- The grip of a hand-worked magnetic arm. It slides and turns round an 11 mm tube and carries the coupling's outer magnets, whose flux it should close.
- Datum: its front end face and axis.
- Magnets: six rows at 60°, seven blocks in each, 12 long x 5 wide x 3 thick, starting at the datum. Inner faces 5.8 from the axis, outer faces 8.8. They pass on 60 N or 1 Nm.
- A ring caps each end, with a recess 24.04 across and 0.5 deep. Each is held by two M2 screws, 9 either side of the axis and midway between rows, reaching 4.5 into this part.
- From the rear, a plastic nose 13.9 across reaches in 4.7 and should end 0.3 behind the magnets.
- In air, held in bare hands, baked at 200 °C. No glue.
- 300 a year.

The body has to be a handle, a magnet holder and the flux's way back. Stainless 430 does all three: it is magnetic, so the blocks cling to it, and it needs no coating.

The outside is 24 mm, to fit the rings' recesses, and the length is 84 + 0.3 + 4.7 = 89 mm. The bore is 14 mm, which clears the nose.

The seats are 5.06 mm wide, with floors 8.8 mm from the axis. They run straight through, so they can be broached. Behind their corners 2.8 mm of steel is left. Half a magnet's flux at its full 1.1 T gives 1.1 x 2.5/2.8 = 1.0 T there, below saturation.

Each end has two M2 threads, tapped 5.5 mm and drilled 7 mm deep. Lying between rows, they keep just under 1 mm of metal to the nearest seat. The bore is cut true to the outside, because the rings centre on the outside.

The model, in CadQuery:

```python
"""Sleeve body."""

import cadquery as cq

M2 = 2
PITCH = {M2: 0.4}
SLEEVE_L = 100
BODY_D = 24
RING_T = 6
RING_RECESS = 0.5
RING_WEB = RING_T - RING_RECESS
BODY_L = SLEEVE_L - 2 * RING_WEB
BODY_BORE, BODY_EDGE = 14, 0.2
SCREW_SPAN = 18
SCREW_TAP = 5.5
SCREW_DRILL = 7
POLES = 6
SEAT_PLAY = 0.06
OUTER_W, OUTER_T, OUTER_SEAT = 5, 3, 8.8
SCREW_PLACES = [(0, SCREW_SPAN / 2), (0, -SCREW_SPAN / 2)]

seats = (
    cq.Workplane("XY")
    .polarArray(OUTER_SEAT - OUTER_T / 2, 0, 360, POLES)
    .rect(OUTER_T, OUTER_W + SEAT_PLAY)
    .extrude(BODY_L)
)

body = (
    cq.Workplane("XY")
    .circle(BODY_D / 2)
    .extrude(BODY_L)
    .edges("%CIRCLE")
    .chamfer(BODY_EDGE)
    .faces(">Z")
    .workplane(origin=(0, 0, 0))
    .hole(BODY_BORE)
    .cut(seats)
)

for end in ("<Z", ">Z"):
    body = (
        body.faces(end)
        .workplane(origin=(0, 0, 0))
        .pushPoints(SCREW_PLACES)
        .hole(M2, SCREW_TAP)
        .pushPoints(SCREW_PLACES)
        .hole(M2 - PITCH[M2], SCREW_DRILL)
    )

result = body
```
